A transformer's outer winding, of 8.5 x 3.15 mm wire, is wound under tension over an air duct, and at each of the coil's four corners something must carry it and give it its shape. Measured from the middle of these layers, the insulation underneath has corners of 34.8 mm radius centred 34 mm to the side and 87.4 mm to the front or rear, while the winding's inner corners have a radius of 11 mm centred at 57.8 and 121.2 mm. The coil is 260 mm high, cooling air rises through the duct by natural draught, insulation must stand 220 °C, and with three coils in each of 400 transformers we need 4,800 pieces a year.

The two corner centres lie 41.3 apart, so along the line through them the gap is 41.3 + 11 - 34.8 = 17.5. The stick stands in that line and fills the gap.

Its crown has the winding's radius of 11, so the wire takes its proper curve there. But even the full width of 8 would cover only 43° of the 90° turn. The wire bends through the rest beside the crown and so presses on both its edges too, and sharp ones could cut the wire's glass covering. They are therefore rounded to a radius of 1. This leaves the crown 6.6 wide at its radius of 11, which covers 35°, and the wire bends through the other 55° over and beside the rounded edges. The sole is hollowed to 34.8, which seats it squarely on the insulation and stops it rocking as the wire is pulled round.

Between crown and sole the section narrows to a waist 4 wide. The heads, 2.5 thick at their middle, spread the pressure, while the flutes give half the width back to the rising air. The stick is as long as the coil, 260, so every turn is carried.

Glass polyester of a 220 °C grade insulates and stays stiff when hot. The section is the same all along, so it is bought as a pultruded bar and only sawn to length.

The model, in build123d:

```python
"""Outer corner stick.
Origin: the middle of the stick, not of the winding's layers; y points outward to the crown, and z up the coil."""

from build123d import *

BUILD = 35
STRIP_W = 150
WINDING_H, MARGIN = 240, 10
COIL_H = WINDING_H + 2 * MARGIN
LEG_PLAY, MANDREL_R = 2, 3
WEDGE_T = 5
BARRIER_T, WRAP_T, SHIELD_T = 1.5, 1, 0.3
SEPARATOR_T = 0.5
SHIELD_RISE = SHIELD_T + SEPARATOR_T  # the lap makes the coil this much deeper at the rear
SECONDARY_BUILD, PRIMARY_R = 18, 11
DUCT = 10


def grown(outline, by):
    """An outline (half width, half depth, corner radius) with a layer wound on it."""
    return tuple(round(size + by, 2) for size in outline)


def corner(outline):
    """The centre of an outline's corner, where its flats end."""
    x, y, r = outline
    return Vector(x - r, y - r)


BARRIER_IN = (BUILD + LEG_PLAY, STRIP_W / 2 + WEDGE_T, MANDREL_R)
BARRIER_OUT = grown(BARRIER_IN, BARRIER_T)
SECONDARY_IN = (BARRIER_OUT[0], BARRIER_OUT[1] + DUCT, BARRIER_OUT[2])
SECONDARY_OUT = grown(SECONDARY_IN, SECONDARY_BUILD)
WRAP_IN = grown(SECONDARY_OUT, DUCT)
SHIELD_IN = grown(WRAP_IN, WRAP_T)
SHIELD_OUT = grown(SHIELD_IN, SHIELD_T)
OVER_SHIELD = (SHIELD_OUT[0], SHIELD_OUT[1] + SHIELD_RISE / 2, SHIELD_OUT[2])
WRAP_OUT = grown(OVER_SHIELD, WRAP_T)
PRIMARY_IN = (WRAP_OUT[0], WRAP_OUT[1] + DUCT, PRIMARY_R)
STICK_W = 8
STICK_WAIST = 4
STICK_HEAD = 2.5
STICK_R = 1  # the crown's edges, over which the wire bends
WAIST_R = 1.5
CORNER_WAY = corner(PRIMARY_IN) - corner(WRAP_OUT)  # from the insulation's corner centre to the winding's; the stick stands in this line
CORNER_DUCT = CORNER_WAY.length + PRIMARY_R - WRAP_OUT[2]
SIDES = (-1, 1)


def waist(duct):
    """The two flutes that make a dogbone of a stick."""
    with BuildSketch() as flutes:
        with Locations(*[(side * STICK_W / 2, 0) for side in SIDES]):
            RectangleRounded(STICK_W - STICK_WAIST, duct - 2 * STICK_HEAD, WAIST_R)
    return flutes.sketch


under_r = WRAP_OUT[2]
duct = CORNER_DUCT
over_r = PRIMARY_R

with BuildPart() as stick:
    with BuildSketch():
        with Locations((0, duct / 2 - over_r)):
            Circle(over_r)
        Rectangle(STICK_W, 2 * duct, mode=Mode.INTERSECT)
        with Locations((0, -duct / 2 - under_r)):
            Circle(under_r, mode=Mode.SUBTRACT)
        add(waist(duct), mode=Mode.SUBTRACT)
    extrude(amount=COIL_H / 2, both=True)
    fillet(stick.edges().filter_by(Axis.Z).group_by(Axis.Y)[-1], STICK_R)

result = stick.part
```
